Wanted: the plate that carries a delivery robot's electronics and the body above them, 2,000 a year, as light as is sensible. Datum: body axis, X toward the door. The covers leave a radius of 204.

It rests on a neck from X 8 to 42, with M6 screws down at (30,±20) and (30,±170), and on posts at (170,±65), also M6. Four body posts stand on it at (±80,±135), M5 from below. M4 from above: computer (-125±35,±68), standby battery (127±33,100), camera (182,±18). Three boards stand on M3 spacers with 5 mm studs: (20±60,64±53), (25±45,-52±35), (10±45,-135±20). A 50 mm fan at (-120,-103), M3 on 40 mm pitch, draws air from below. Cables pass at (115,±40), 44 mm.

A leaning guest presses the two rear posts down with 590 N together; the screen, 630 higher, may then sway 10 mm.

Sway decides the thickness. The rear posts stand 88 mm behind the neck's edge, and the two M6 posts hold the plate down 162 mm beyond it. If the neck only props it, 5 mm aluminium, 406 wide, tilts there by 590 x 88 x 162 / (3 x 70,000 x 4,230) = 0.0095 rad, about 6 mm at the screen. On the same reckoning a 3 mm plate would let it sway some 28 mm. Stress is no issue: 52 N m over 1,690 mm³ is 31 MPa.

5052 aluminium weighs about 1.7 kg here, where steel of the same thickness would weigh 4.9.

The plate is a laser-cut disc of radius 203. Electronics and camera screw into threads in the plate itself, M4 and M3, so they need no nuts below; 5 mm also takes the full length of the spacers' studs.

Under the fan, five slots 5.5 wide on a 10 mm pitch let the air in; their lengths, 28 to 46, follow the fan's round mouth.

The model, in FreeCAD:

```python
"""Floor plate."""

import FreeCAD as App
import Part
from FreeCAD import Vector

SIDES = (1, -1)


def four(x, y, about=(0, 0)):
    return [(about[0] + i * x, about[1] + j * y) for i in SIDES for j in SIDES]


CLEAR = {3: 3.4, 4: 4.5, 5: 5.5, 6: 6.6}  # ISO 273, medium
PASS_D = 44
PLATE_R = 203
NECK_HOLES = [(30, y) for y in (-170, -20, 20, 170)]
SPACERS = [(170, 65), (170, -65)]
PASSES = [(115, 40), (115, -40)]  # power on the left, signals on the right
FLOOR_T = 5
LOWER_UPRIGHTS = four(80, 135)
COMPUTER_X = -125
COMPUTER_HOLES = four(35, 68)
FAN_AT = (-120, -103)
FAN_PITCH = 40
RESERVE_AT = (127, 100)
RESERVE_PITCH = 66
BOARD_MARGIN = 5
BOARDS = {"Power board": ((20, 64), 130, 116), "Motion board": ((25, -52), 100, 80), "Door board": ((10, -135), 100, 50)}  # centre, length, width
CAMERA_FEET = [(182, 18), (182, -18)]


def moved(points, by):
    return [(x + by[0], y + by[1]) for x, y in points]


def board_holes(name):
    _, length, width = BOARDS[name]
    return four(length / 2 - BOARD_MARGIN, width / 2 - BOARD_MARGIN)


def slot(x, y, length, width):
    r = width / 2
    a = length / 2 - r
    p1, p2 = Vector(x - a, y - r, 0), Vector(x + a, y - r, 0)
    p3, p4 = Vector(x + a, y + r, 0), Vector(x - a, y + r, 0)
    wire = Part.Wire([
        Part.LineSegment(p1, p2).toShape(),
        Part.Arc(p2, Vector(x + a + r, y, 0), p3).toShape(),
        Part.LineSegment(p3, p4).toShape(),
        Part.Arc(p4, Vector(x - a - r, y, 0), p1).toShape(),
    ])
    return Part.Face(wire).extrude(Vector(0, 0, FLOOR_T))


RESERVE_HOLES = [(RESERVE_AT[0] + s * RESERVE_PITCH / 2, RESERVE_AT[1]) for s in SIDES]
BOARD_POSTS = [p for name, (centre, *_) in BOARDS.items() for p in moved(board_holes(name), centre)]
FAN_HOLES = four(FAN_PITCH / 2, FAN_PITCH / 2, FAN_AT)

plate = Part.makeCylinder(PLATE_R, FLOOR_T)
cuts = []
for k, length in enumerate((28, 42, 46, 42, 28)):  # the fan's grille
    cuts.append(slot(FAN_AT[0], FAN_AT[1] + (k - 2) * 10, length, 5.5))
for points, d in ((NECK_HOLES + SPACERS, CLEAR[6]), (LOWER_UPRIGHTS, CLEAR[5]), (PASSES, PASS_D),
                  (moved(COMPUTER_HOLES, (COMPUTER_X, 0)) + CAMERA_FEET + RESERVE_HOLES, 4), (BOARD_POSTS + FAN_HOLES, 3)):
    for x, y in points:
        cuts.append(Part.makeCylinder(d / 2, FLOOR_T + 2, Vector(x, y, -1)))

result = plate.cut(cuts)
Part.show(result)
```
